- Front shell of a hand pipette, held for hours and wiped with 70% ethanol.
- z from its lower rim; x, y from the plunger axis, y rearward.
- Frame: lug face y −14.2, two 2.2 mm screws at z 41 and 49. A 50 N tip push on the axis tilts it forward. Its bridge's front edge is at y −15, z 79.5; a 3.4 mm lock prong moves at its middle.
- Volume wheel: 20.7 mm across, from z 99 up.
- Ejector: 16.2 mm wide skirt, 5 mm stroke, ears stopped upward at z 88.
- Window: flange 6.4 × 19.5 mm, back y −17.2, centre z 66.3.
- Panel over window and screws: 18.2 × 49 mm from z 35.5; hooks catch at y −11.2, at (x, z) (0, 36) and (±6, 74.2).
- On top: name card 13.5 × 14.5 mm, centred at y 21.5, under a 1.1 mm cover.
- Rear grip: one screw, y 17, z 100.8.
- 50,000 a year.

A shell held for hours should be light, so this is a PC-ABS injection moulding with walls mostly 1.5 mm thick. It ends at the widest line, where the grip closes it, and the outer cavity pulls straight off the front, except at the top, which needs a slide.

Two bosses with 1.3 mm floors clamp the frame's lug, and the panel hides their screws. These sit only 8 mm apart, a poor hold against tilting. Two pads therefore meet the bridge 34.5 mm above the screws' middle and take 50 × 14.2/34.5 = 21 N. The 5.2 mm between them leaves the lock's prong free.

The wheel's hole is drafted and clears the lower rim by nearly 0.4 mm all round. The room for the ejector's skirt has 0.2 mm a side, and the ceiling at z 88 stops its ears.

Three shelves, 1.1 mm thick, hold the panel's hooks. The grip's screw is sunk below the card's pocket, so the name card covers it. Eight finger grooves on the front are 0.3 mm deep.

CAD program (CadQuery, mm):

```python
"""Handle."""

from math import asin, atan2, cos, degrees, hypot, pi, radians, sin, tan
import cadquery as cq

DRAFT = 0.6
LEAN = tan(radians(DRAFT))
WALL, GROOVE_W, GROOVE_DEPTH = 1.5, 1.8, 0.3
SHOULDER, CEILING, NOTCH_TOP = 89.5, 88, 100.3
ROWS = [(0, 12.5, 0, -12.5, 12.5, 0), (15, 12.7, -0.3, -14.7, 13.6, 15), (32, 12.6, -1.8, -17.2, 14.4, 32),
        (48, 12.3, -3.3, -18.8, 14.7, 48), (62, 12.2, -3.8, -19.5, 14.7, 62), (76, 12.3, -2.9, -19.7, 15, 74),
        (SHOULDER, 12.3, -0.2, -19.7, 16.8, 84)]
DECK_END, DECK_TAIL, COLLAR_R, WHEEL_HOLE_R = 34.5, 55, 12.2, 10.7
DECK_LINE = [(-13, 102.5), (11, 105.2), (36, 106.2)]
HOOK = [(4, 98, 19.5, 90.5, 12.1), (11, 101.7, 22.5, 94.5, 11.9), (20, 103.2, 25, 96.8, 11.3), (28, 102.7, 27.9, 98, 10.5),
        (DECK_END, 101, 33.8, 98.9, 9.4), (41, 98, 39.9, 96.1, 8.3), (45.5, 95, 44.4, 93.5, 6.7), (48, 93, 47.2, 92, 4.8), (49.2, 92, 48.7, 91.4, 2.4)]
FRONT_GROOVES = [11 + 7 * i for i in range(4)]
PANEL = [(0, 84.5), (5, 82.6), (8.2, 77.5), (9.1, 70), (9, 60), (8, 49), (5.6, 41), (2.8, 36.8), (0, 35.5)]
PANEL_SUNK = 0.4
HOOK_W = 2
HOOK_Y = -11.2
PANEL_HOOKS = [(0, 36, -1), (-6, 74.2, 1), (6, 74.2, 1)]  # x and height of the face that bears the barb, and the way it looks
WINDOW_W = 4
WINDOW_H = 19.5
WINDOW_Z = 66.3
WINDOW_Y = -17.2
WINDOW_FLANGE = 6.4  # trapped between handle and panel
LABEL_W, LABEL_END, LABEL_T, LABEL_TAB = 14.6, 29.5, 1.1, 4
LATCH_Y = 30.8
LATCH_GAP = 1.1
LATCH_T = 1.05
LIP_Z = 105.5
LATCH_Z = 101.7
LATCH_CATCH = 103.9
TONGUE_W = 2
TONGUES = [(x, 11.35, 103.9) for x in (-5.8, 5.8)]
LATCH_R = LATCH_GAP / 2 + LATCH_T
CARD_W = 13.5
CARD_L = 14.5
CARD_PLACE = cq.Location((0, 21.5, 104.3), (2.7, 0, 0))
SCREW_D = 2.2
SCREW_HEAD = 4.2
FRONT_SCREWS, LUG_Y, BOSS_FLOOR = (41, 49), -14.2, 1.3
PAD_X, PAD_W = 3.6, 2  # two pads bear on the bridge, so that the frame can't tilt on its screws when a tip is pushed on
DECK_SCREW_Y, DECK_BOSS = 17, 100.8
RIB_T = 1.1
PLATE = 2
BRIDGE_Z = 78.5
RIDGE_Y = -15.6
RIDGE_Z = BRIDGE_Z + PLATE / 2
DETENT = 0.6
RODS = [(-7, -6.8), (7, -6.8)]
SKIRT_Y = -9.2
SKIRT_R = 8.1


def pin(y, radius, start, end):
    """An upright round pin, or hole, from one height to another."""
    return cq.Workplane("XY", origin=(0, y, start)).circle(radius).extrude(end - start)


def drafted_bar(x, z, width, height, start, end, widen=1):
    """A bar along Y that widens, or narrows, by the draft from start to end."""
    spread = 2 * widen * LEAN * abs(end - start)
    return (
        cq.Workplane("XZ", origin=(x, start, z))
        .rect(width, height)
        .workplane(offset=start - end)
        .rect(width + spread, height + spread)
        .loft(ruled=True)
    )


def oval(y, z, a, b):
    """A level ellipse that starts on its Y axis, whichever way it is longer."""
    points = [cq.Vector(-b * sin(k * pi / 8), y + a * cos(k * pi / 8), z) for k in range(16)]
    return cq.Wire.assembleEdges([cq.Edge.makeSpline(points, periodic=True, parameters=list(range(17)))])


def front_body(inset=0):
    """The front of the handle, or what lies this far under its skin."""
    ovals = [oval(joint, z, joint - front - inset, w - inset) for z, w, joint, front, _, _ in ROWS]
    return cq.Workplane(obj=cq.Solid.makeLoft(ovals))


def before_joint():
    """All that lies on the handle's side of the joint between handle and grip."""
    joint = [(y, z) for z, _, y, *_ in ROWS] + [(y, z) for y, z, *_ in HOOK]
    return (
        cq.Workplane("YZ")
        .spline(joint)
        .lineTo(90, 60)
        .lineTo(90, 160)
        .lineTo(-60, 160)
        .lineTo(-60, -40)
        .lineTo(0, -40)
        .close()
        .extrude(50, both=True)
    )


def over_deck(depth=0):
    """All that lies above the arched deck, or above a face this far under it."""
    return (
        cq.Workplane("YZ", origin=(0, 0, -depth))
        .moveTo(*DECK_LINE[0])
        .threePointArc(DECK_LINE[1], DECK_LINE[2])
        .lineTo(90, DECK_LINE[2][1])
        .lineTo(90, 160)
        .lineTo(-60, 160)
        .lineTo(-60, DECK_LINE[0][1])
        .close()
        .extrude(50, both=True)
    )


def panel_prism(grow=0):
    points = [(x + grow * (x > 0), z + grow * (z - 60) / 25) for x, z in PANEL]
    points += [(-x, z) for x, z in points[-2:0:-1]]
    return cq.Workplane("XZ", origin=(0, -8, 0)).spline(points, periodic=True, makeWire=True).extrude(15)


def label_prism(grow=0):
    tab = (
        cq.Workplane("XY", origin=(0, DECK_END + 2 * grow - 4, NOTCH_TOP))
        .rect(LABEL_TAB + 2 * grow, 8)
        .extrude(10)
    )
    return (
        cq.Workplane("XY", origin=(0, LABEL_END + grow - 11, NOTCH_TOP))
        .rect(LABEL_W + 2 * grow, 22)
        .extrude(10)
        .cut(pin(0, COLLAR_R + 0.4 - grow, NOTCH_TOP, NOTCH_TOP + 10))
        .edges("|Z")
        .fillet(0.7 + grow)
        .union(tab)
    )


def latch_room(top, reach=0):
    """Room for the label cover's latch"""
    floor = LATCH_Z - LATCH_R - 0.25
    return cq.Workplane("XY", origin=(0, LATCH_Y + reach / 2, floor)).box(
        LABEL_TAB + 0.2, 2 * LATCH_R + 0.2 + reach, top - floor, centered=(True, True, False))


def label_slots():
    """Slots through the deck, under the ledges that hold the label cover's tongues and barb"""
    places, plan = [(x, y - 0.5, z + 0.1) for x, y, z in TONGUES], (TONGUE_W + 0.2, 5.9)
    return (
        cq.Workplane("XY")
        .pushPoints(places)
        .box(*plan, LABEL_T)
        .intersect(label_prism(0.1))
        .union(cq.Workplane("XY").pushPoints(places).box(*plan, 8).translate((0, 0, -4)))
        .union(latch_room(LATCH_CATCH, 0.6))
    )


def window_bar(width, grow=0, back=WINDOW_Y, depth=8):
    return (
        cq.Workplane("XZ", origin=(0, back, WINDOW_Z))
        .rect(width + 2 * grow, WINDOW_H + 2 * grow)
        .extrude(depth)
        .edges("|Y")
        .fillet(0.5 + grow)
    )


def wheel_hole():
    bottom, top, radius = CEILING - 1, 108, WHEEL_HOLE_R + 0.1
    return cq.Solid.makeCone(radius - (top - bottom) * LEAN, radius, top - bottom, cq.Vector(0, 0, bottom))


def make_head():
    """Collar round the wheel, and the deck behind it"""
    end, corner = DECK_END - 0.1, 2
    # where the elliptical side runs into the rounded corner
    turn = 0
    for _ in range(20):
        slope = hypot(DECK_TAIL * cos(turn), COLLAR_R * sin(turn))
        turn = asin((end - corner) / (DECK_TAIL - corner * COLLAR_R / slope))
    side_x, side_y = COLLAR_R * cos(turn), DECK_TAIL * sin(turn)
    normal = atan2(COLLAR_R * sin(turn), DECK_TAIL * cos(turn))
    corner_x = side_x - corner * cos(normal)
    middle = (normal + pi / 2) / 2
    mid_x, mid_y = corner_x + corner * cos(middle), end - corner + corner * sin(middle)
    return (
        cq.Workplane("XY", origin=(0, 0, CEILING + 0.5))
        .moveTo(-COLLAR_R, 0)
        .threePointArc((0, -COLLAR_R), (COLLAR_R, 0))
        .ellipseArc(COLLAR_R, DECK_TAIL, 0, degrees(turn))
        .threePointArc((mid_x, mid_y), (corner_x, end))
        .lineTo(-corner_x, end)
        .threePointArc((-mid_x, mid_y), (-side_x, side_y))
        .ellipseArc(COLLAR_R, DECK_TAIL, 180 - degrees(turn), 180)
        .close()
        .extrude(20)
        .cut(over_deck())
        .faces(">Z")
        .edges()
        .fillet(0.8)
    )


def make_bosses():
    """Bosses, shelves and pads under the panel"""
    bosses = window_bar(WINDOW_FLANGE, 1.1, WINDOW_Y + 1.2)
    for z in FRONT_SCREWS:
        bosses = bosses.union(cq.Workplane(obj=cq.Solid.makeCone(
            SCREW_HEAD / 2 + 1.2, SCREW_HEAD / 2 + 1.3, 6, cq.Vector(0, LUG_Y, z), cq.Vector(0, -1, 0))))
    for x, z, way in PANEL_HOOKS:  # shelves that the panel's hooks catch behind
        bosses = bosses.union(drafted_bar(x, z + way * (RIB_T / 2 + 0.08), HOOK_W, RIB_T, HOOK_Y, HOOK_Y - 8))
    for x in (-PAD_X, PAD_X):  # pads for the bridge's front edge
        bosses = bosses.union(drafted_bar(x, RIDGE_Z, PAD_W, RIB_T, RIDGE_Y + DETENT, RIDGE_Y + DETENT - 8))
    return bosses.intersect(front_body(WALL - 0.4))


def make_handle():
    above_room = (
        cq.Workplane(cq.Plane((0, RODS[0][1] - 1.5, CEILING), (1, 0, 0), (0, -LEAN, 1)))
        .rect(80, 80)
        .extrude(20)
    )
    room = front_body(WALL).cut(above_room)

    # panel recess and finger grooves
    grooves = (
        cq.Workplane("XZ")
        .pushPoints([(x, z) for x in (-7.6, 7.6) for z in FRONT_GROOVES])
        .slot2D(8.4, GROOVE_W)
        .extrude(20)
        .cut(front_body(GROOVE_DEPTH))
    )
    sunk = grooves.union(panel_prism(0.15).cut(front_body(PANEL_SUNK)))

    handle = (
        front_body()
        .faces(">Z")
        .edges()
        .fillet(1.2)
        .union(make_head())
        .cut(room)
        .cut(sunk)
        .intersect(before_joint())
        .cut(wheel_hole())
    )

    # room for the ejector's skirt
    skirt = (
        cq.Workplane("XY", origin=(0, SKIRT_Y + 4, CEILING - 1))
        .slot2D(8 + 2 * SKIRT_R + 0.4, 2 * SKIRT_R + 0.4, 90)
        .extrude(NOTCH_TOP - CEILING)
    )
    # the ejector's notch
    notch_h = NOTCH_TOP - SHOULDER - 0.6
    notch = drafted_bar(0, SHOULDER + 0.3 + notch_h / 2, 2 * SKIRT_R + 0.4, notch_h, -13, 13)
    handle = handle.cut(skirt).cut(notch)

    card = (
        cq.Workplane("XY")
        .box(CARD_W + 0.3, CARD_L + 0.3, 1, centered=(True, True, False))
        .edges("|Z")
        .fillet(1)
    )
    handle = (
        handle.cut(label_prism(0.1).intersect(over_deck(LABEL_T)))
        .cut(cq.Workplane(obj=card.val().moved(CARD_PLACE)))
        .cut(label_slots().union(latch_room(LIP_Z)))
        .union(pin(DECK_SCREW_Y, SCREW_HEAD / 2 + 1.2, DECK_BOSS, DECK_BOSS + 3))
        .cut(pin(DECK_SCREW_Y, SCREW_HEAD / 2 + 0.2, DECK_BOSS + BOSS_FLOOR, 108))
        .cut(pin(DECK_SCREW_Y, SCREW_D / 2 + 0.1, DECK_BOSS, 108))
        .union(make_bosses())
        .cut(window_bar(WINDOW_FLANGE, 0.08))
        .cut(window_bar(WINDOW_W, 0.08, WINDOW_Y + 2))
    )
    for x, z, way in PANEL_HOOKS:
        handle = handle.cut(drafted_bar(x, z - way * 0.77, HOOK_W + 0.4, 1.7, HOOK_Y, HOOK_Y - 8, widen=-1))

    screws = [(0, z) for z in FRONT_SCREWS]
    heads = (
        cq.Workplane("XZ", origin=(0, LUG_Y - BOSS_FLOOR, 0))
        .pushPoints(screws)
        .circle(SCREW_HEAD / 2 + 0.2)
        .extrude(6)
    )
    shanks = (
        cq.Workplane("XZ", origin=(0, LUG_Y + 1, 0))
        .pushPoints(screws)
        .circle(SCREW_D / 2 + 0.1)
        .extrude(7)
    )
    return handle.cut(heads).cut(shanks)


result = make_handle()
```
